On a luggage fork, each tine lies in an open channel along an aluminium block, and its sawn end is flush with the block's rear face. This part closes that face, so that straps and fingers do not catch in the channel. The face is 44 mm wide and 51.3 mm high above the fork's floor; the channel begins 16.2 mm up and is open at the top. The floor reaches only 2 mm behind the face, and nothing should stand out beyond it but screw heads. There is no load except knocks, the fork gets wiped with wet cloths, and with two a fork the need is 1,000 a year.

A flat plate is all that this needs. Stainless steel 304 stands wet cleaning without paint, which knocks would chip, and sheet of 1.52 mm stays inside the 2 mm that the floor leaves.

It is laser-cut to the block's width of 44 mm. The lower edge stops 0.5 mm above the floor, so the plate cannot ride on it and sit crooked, and the upper edge is level with the block's top. Corners of 2 mm radius take the sharpness off.

Two holes of 4.5 mm take M4 screws, 30 mm apart and 9 mm above the floor. They sit that low because the block is solid right across only below the channel, which starts at 16.2 mm. The plate is symmetrical, so it fits either block.

The part in FreeCAD (millimetres):

```python
"""Fork end plate."""

import FreeCAD as App
import Part
from FreeCAD import Vector

CLEARANCE = {3: 3.4, 4: 4.5, 5: 5.5, 6: 6.6, 8: 9, 10: 11, 12: 13.5, 16: 17.5, 20: 22}
FORK_Z = -160
FORK_T = 12.7
FORK_DECK = FORK_Z + FORK_T
BLOCK_W = 44
BLOCK_TOP = -96
COVER_T = 1.52
END_SCREWS = ((-15, 9), (15, 9))

BLOCK_H = BLOCK_TOP - FORK_DECK

plate = Part.makeBox(BLOCK_W, BLOCK_H - 0.5, COVER_T, Vector(-BLOCK_W / 2, 0.5, 0))
upright = [e for e in plate.Edges if abs(e.CenterOfMass.z - COVER_T / 2) < 1e-6]
plate = plate.makeFillet(2, upright)

holes = [Part.makeCylinder(CLEARANCE[4] / 2, COVER_T + 2, Vector(x, y, -1)) for x, y in END_SCREWS]
result = plate.cut(holes)
Part.show(result)
```
